The nose of a racing drone's base plate hits gates and the ground, and its bare edge would chip. Design the part that shields it. Datum: midpoint between the two fixing screws on the plate's underside, forward positive, in mm.

- Plate: 2.5 thick. Its edge has corners 7.5 forward on the centre line (radius 4), 5.2 forward at 9 to each side (radius 8) and 6.5 forward at 17.4 to each side (radius 3). From there the sides run straight back.
- Fixing: two M3 x 10 screws from below, 14.3 to each side, through the plate into tapped metal above it.
- The ground is 6 below the plate when the craft stands.
- Blows come from the front, the sides and below; the craft weighs 0.8 kg.
- 5,000 a year are needed.

The part has to absorb blows and spring back, so it is TPU, injection moulded as a shoe that slips over the nose from below.

A 2 mm sole lies under the plate. With 1.65 mm screw heads below it, 2.35 mm of ground clearance is left. The M3 x 10 screws pass 4.5 mm of sole and plate and enter the metal above by 5.5 mm.

The rim follows the plate's edge with 0.1 mm of play at the sole and is about 1.3 mm thick. It stands 1 mm above the plate's upper face, so a gate meets TPU before the laminate's edge. The rear is open, where the plate runs on.

The walls have 1 degree of draft. The open rear end leans by 4 degrees, because the mould's halves shut on each other there and would scrape on a steeper face. The sole's lower edge is rounded to 0.7 mm.

CAD program (CadQuery, mm):

```python
"""Front bumper. Forward is -y and up is +z; the brief's datum lies at (0, -68.5, 2)."""

import math
import cadquery as cq

ARM_T = 5
M3_CLEAR = 3.2
DRAFT = 1
SHUT_OFF = 4  # the lean of a shoe's open end, where its mould shuts steel on steel
CAGE_SCREW_X = 14.3
CAGE_FOOT_Y = -68.5
NOSE_X = 17.4
NOSE_HALF = [(0, -76, 4), (9, -73.7, 8), (NOSE_X, -75, 3)]
BUMPER_T, BUMPER_PLAY, BUMPER_ROUND = 2, 0.1, 0.7
FRONT_BUMPER_H = 5.5
FRONT_BUMPER_HALF = [(0, -77.6, 5.5), (9, -75.3, 1), (18.9, -76.8, 4.5), (18.9, -64.4, 1), (8, -64.4, 10), (0, -67.2, 5)]


def tan(degrees):
    return math.tan(math.radians(degrees))


def both_sides(half):
    """A half outline and its mirror image."""
    return [*half, *((-x, *rest) for x, *rest in reversed(half) if x)]


def pair(x, y):
    return [(x, y), (-x, y)]


def directions(corners):
    """Each corner with the directions of the edges into and out of it."""
    for before, corner, after in zip([corners[-1], *corners], corners, [*corners[1:], corners[0]]):
        x, y, _ = corner
        yield corner, cq.Vector(x - before[0], y - before[1]).normalized(), cq.Vector(after[0] - x, after[1] - y).normalized()


def grown(corners, by):
    """The same anticlockwise outline, larger all round."""
    out = []
    for (x, y, r), a, b in directions(corners):
        shift = cq.Vector(a.y + b.y, -a.x - b.x) * (by / (1 + a.dot(b)))
        out.append((x + shift.x, y + shift.y, r and r + math.copysign(1, a.cross(b).z) * by))
    return out


def outline(corners, z):
    """A wire of straight edges and corner radii, at height z."""
    sketch = cq.Workplane("XY", origin=(0, 0, z))
    for i, ((x, y, r), a, b) in enumerate(directions(corners)):
        corner = cq.Vector(x, y)
        half_turn = a.getAngle(b) / 2
        setback = r * math.tan(half_turn)
        start, end = corner - a * setback, corner + b * setback
        sketch = sketch.lineTo(start.x, start.y) if i else sketch.moveTo(start.x, start.y)
        if r:
            middle = corner + (b - a).normalized() * (r / math.cos(half_turn) - r)
            sketch = sketch.threePointArc((middle.x, middle.y), (end.x, end.y))
    return sketch.close().val()


def shoe(corners, top, height, open_end, inward):
    """An anticlockwise outline, drafted downward from top. The corners at its open end lean further, along inward."""
    more = height * (tan(SHUT_OFF) - tan(DRAFT))
    sole = [
        (x + inward[0] * more, y + inward[1] * more, r) if corner in open_end else (x, y, r)
        for corner, (x, y, r) in zip(corners, grown(corners, -height * tan(DRAFT)))
    ]
    blank = cq.Solid.makeLoft([outline(corners, top), outline(sole, top - height)], True)
    return cq.Workplane(obj=blank)


def bumper_body():
    open_end = both_sides(FRONT_BUMPER_HALF[3:])  # the edge that the plate passes over
    body = shoe(both_sides(FRONT_BUMPER_HALF), FRONT_BUMPER_H, FRONT_BUMPER_H, open_end, (0, -1))
    return body.faces("<Z").edges().fillet(BUMPER_ROUND)


def make_front_bumper():
    """A shoe under the end of the bottom plate, with a rim round its edge."""
    plate = both_sides([*NOSE_HALF, (NOSE_X, -55, 0)])
    pocket = cq.Solid.makeLoft(
        [
            outline(grown(plate, BUMPER_PLAY + ARM_T * tan(DRAFT)), BUMPER_T + ARM_T),
            outline(grown(plate, BUMPER_PLAY), BUMPER_T),
        ],
        True,
    )
    screws = (
        cq.Workplane("XY", origin=(0, 0, -1))
        .pushPoints(pair(CAGE_SCREW_X, CAGE_FOOT_Y))
        .circle(M3_CLEAR / 2)
        .extrude(FRONT_BUMPER_H + 2)
    )
    return bumper_body().cut(cq.Workplane(obj=pocket)).cut(screws)


result = make_front_bumper()
```
